- Job: carry four fans and a control board behind the front cover of a rack fan panel.
- Datum: centre of this part's rear face; x along the rack, y up, z forwards.
- Fans: 80 x 80 x 25 mm, lowered in from the front, at x = ±96 and ±177.5, y = 0. Each needs a 76 mm outlet and holes on a 71.5 mm square for 4.8 mm screws.
- Cover: back at z = 34.8. Its two legs are 84.5 mm apart inside and reach 10 mm back. M3 screws pass through each leg at x = 0 and ±195, z = 30.6.
- Board spacers: press-in, 5.39 mm barrels, at (±11, 33.5), (±32, 26), (±15, -4.5), (0, -30).
- Power socket: 9 x 11 mm nose centred on (0, 26.5), flush with the rear; needs sideways support.
- Load: 100 N on the cover's middle, shared to the screws at x = ±195.
- Limits: 450 mm rack opening; 0.5 kg.
- 3,000 a year, indoors.

An open box with many holes suits sheet steel, punched flat and folded. DC01 of 1 mm weighs about 0.43 kg; 1.2 mm would exceed the 0.5 kg limit. The two long walls, 29.1 mm high behind the middle screws, take the push at 50 N x 195 mm / 282 mm³ = 35 MPa.

The box is 442 x 83.8 mm, which leaves 0.35 mm a side inside the cover's legs. The long walls are 34.8 mm high and seat the cover. The end walls stop at 34.4 mm, so that they cannot lift it.

Two turns of M3 in 1 mm sheet are too few, so each case screw gets a tapped collar 1.6 mm deep. Opposite collars stay 80.6 mm apart and let a fan pass.

Corner tabs on the long walls lie inside the end walls, joined by two countersunk rivets each. The tab holes are 3.3 mm against 3.1 mm outside, to take up folding error. Reliefs of 2.5 mm clear the bends. The socket's window has 0.25 mm a side. Powder coat protects the steel.

CAD program (FreeCAD, mm):

```python
"""Tray."""

import math

import FreeCAD as App
import Part
from FreeCAD import Vector

PANEL_W = 88.1
FACE_T = 2.3
LEG_T = 1.8
LEG_H = 10
CASE_SCREW_X, CASE_SCREW_DROP = (-195, 0, 195), 6.5  # behind the cover's front
M3 = 3
SHEET, BEND_R = 1, 0.8  # gauge
TRAY_L, TRAY_H, END_H, TRAY_PLAY = 442, 34.8, 34.4, 0.35  # the face seats on the long walls and clears the end walls
TRAY_W = PANEL_W - 2 * (LEG_T + TRAY_PLAY)
END_W = TRAY_W - SHEET  # the end walls cover the corner tabs
TAB_W, TAB_PLAY, TAB_HOLE = 10.5, 0.3, 3.3
TABS_L = TRAY_L - 2 * (SHEET + TAB_PLAY)  # over the corner tabs
RIVET_GRIP = 2 * SHEET + TAB_PLAY
RELIEF = 2.5  # corner reliefs reach past the bends
COLLAR_H = 0.6  # tapped collars: three turns of thread, and a fan passes between them
RIVET_Y, RIVET_Z = 37.3, (10, 25)
RIVET_HOLE = 3.1
RIVET_HEAD = 5.2
RIVET_CONE = 120
PEG_X, PEG_D, PEG_H = (-205, 205), 3.6, 0.6  # dimples behind the lower leg
PEG_Z = TRAY_H - LEG_H - PEG_D / 2
FAN_X = (-177.5, -96, 96, 177.5)
FAN_PITCH = 71.5
FAN_OPENING = 76
FAN_SCREW_HOLE = 5.4
JACK_Y, JACK_BODY, JACK_OFFSET = 26, (9, 11), 0.5  # barrel socket 5.5 x 2.1
JACK_WINDOW = (JACK_BODY[0] + 0.5, JACK_BODY[1] + 0.5)  # takes a sideways pull on the plug
STANDOFFS = [(side * x, y) for x, y in ((11, 33.5), (32, 26), (15, -4.5)) for side in (-1, 1)]
STANDOFFS += [(0, -30)]
STANDOFF_HOLE = 5.41
FRONT_Z = TRAY_H + FACE_T
CASE_SCREW_Z = FRONT_Z - CASE_SCREW_DROP
FAN_CORNERS = [(x * FAN_PITCH / 2, y * FAN_PITCH / 2) for x in (-1, 1) for y in (-1, 1)]


def folded(width, height, length):
    """A sheet folded to a U along y, open toward +z."""
    x, r = width / 2, BEND_R + SHEET
    outer = r - r * math.sqrt(0.5)  # middle of each bend
    inner = r - BEND_R * math.sqrt(0.5)

    def line(*ends):
        return Part.LineSegment(*[Vector(px, -length / 2, pz) for px, pz in ends]).toShape()

    def arc(*points):
        return Part.Arc(*[Vector(px, -length / 2, pz) for px, pz in points]).toShape()

    profile = Part.Wire(
        [
            line((-x, height), (-x, r)),
            arc((-x, r), (-x + outer, outer), (-x + r, 0)),
            line((-x + r, 0), (x - r, 0)),
            arc((x - r, 0), (x - outer, outer), (x, r)),
            line((x, r), (x, height)),
            line((x, height), (x - SHEET, height)),
            line((x - SHEET, height), (x - SHEET, r)),
            arc((x - SHEET, r), (x - inner, inner), (x - r, SHEET)),
            line((x - r, SHEET), (-x + r, SHEET)),
            arc((-x + r, SHEET), (-x + inner, inner), (-x + SHEET, r)),
            line((-x + SHEET, r), (-x + SHEET, height)),
            line((-x + SHEET, height), (-x, height)),
        ]
    )
    return Part.Face(profile).extrude(Vector(0, length, 0))


def rounded(length, width, radius):
    """A block above the reliefs with rounded upright edges."""
    block = Part.makeBox(length, width, TRAY_H - RELIEF, Vector(-length / 2, -width / 2, RELIEF))
    upright = [e for e in block.Edges if abs(e.tangentAt(e.FirstParameter).z) > 0.9]
    return block.makeFillet(radius, upright)


# corner tabs
tabs = rounded(TABS_L, TRAY_W, BEND_R + SHEET).cut(rounded(TABS_L - 2 * SHEET, TRAY_W - 2 * SHEET, BEND_R))
between = TRAY_W - 2 * TAB_W
tabs = tabs.cut(Part.makeBox(TRAY_L, between, 2 * TRAY_H, Vector(-TRAY_L / 2, -between / 2, 0)))

end_walls = [
    Part.makeBox(SHEET, END_W, END_H - RELIEF, Vector(x, -END_W / 2, RELIEF))
    for x in (-TRAY_L / 2, TRAY_L / 2 - SHEET)
]
necks = folded(TRAY_L, RELIEF, TRAY_W - 2 * RELIEF)  # necks between the corner reliefs
long_walls = folded(TRAY_W, TRAY_H, TABS_L - 2 * RELIEF).rotated(Vector(0, 0, 0), Vector(0, 0, 1), 90)
tray = necks.multiFuse([long_walls, tabs] + end_walls).removeSplitter()

openings = [Part.makeCylinder(FAN_OPENING / 2, SHEET, Vector(x, 0, 0)) for x in FAN_X]
openings += [
    Part.makeCylinder(FAN_SCREW_HOLE / 2, SHEET, Vector(x + dx, dy, 0)) for x in FAN_X for dx, dy in FAN_CORNERS
]
openings += [Part.makeCylinder(STANDOFF_HOLE / 2, SHEET, Vector(x, y, 0)) for x, y in STANDOFFS]
openings.append(
    Part.makeBox(
        JACK_WINDOW[0],
        JACK_WINDOW[1],
        SHEET,
        Vector(-JACK_WINDOW[0] / 2, JACK_Y + JACK_OFFSET - JACK_WINDOW[1] / 2, 0),
    )
)
tray = tray.cut(openings)

for side in (-1, 1):
    inward = Vector(0, -side, 0)
    for x in CASE_SCREW_X:
        screw = Vector(x, side * TRAY_W / 2, CASE_SCREW_Z)
        tray = tray.fuse(Part.makeCylinder((M3 + SHEET) / 2, SHEET + COLLAR_H, screw, inward))
        tray = tray.cut(Part.makeCylinder(M3 / 2, SHEET + COLLAR_H, screw, inward))

for x in PEG_X:
    peg = Part.makeCone(PEG_D / 2, PEG_D / 2 - PEG_H, PEG_H, Vector(x, -TRAY_W / 2, PEG_Z), Vector(0, -1, 0))
    tray = tray.fuse(peg).cut(peg.translated(Vector(0, SHEET, 0)))

sink_h = RIVET_HEAD / 2 / math.tan(math.radians(RIVET_CONE / 2))
for end in (-1, 1):
    inward = Vector(-end, 0, 0)
    rivets = [(side * RIVET_Y, z) for side in (-1, 1) for z in RIVET_Z]
    for y, z in rivets:
        rivet = Vector(end * TRAY_L / 2, y, z)
        tab = Vector(end * (TRAY_L / 2 - RIVET_GRIP), y, z)
        tray = tray.cut(Part.makeCylinder(RIVET_HOLE / 2, SHEET, rivet, inward))
        tray = tray.cut(Part.makeCone(RIVET_HEAD / 2, 0, sink_h, rivet, inward))
        tray = tray.cut(Part.makeCylinder(TAB_HOLE / 2, SHEET, tab, Vector(end, 0, 0)))

result = tray.removeSplitter()
Part.show(result)
```
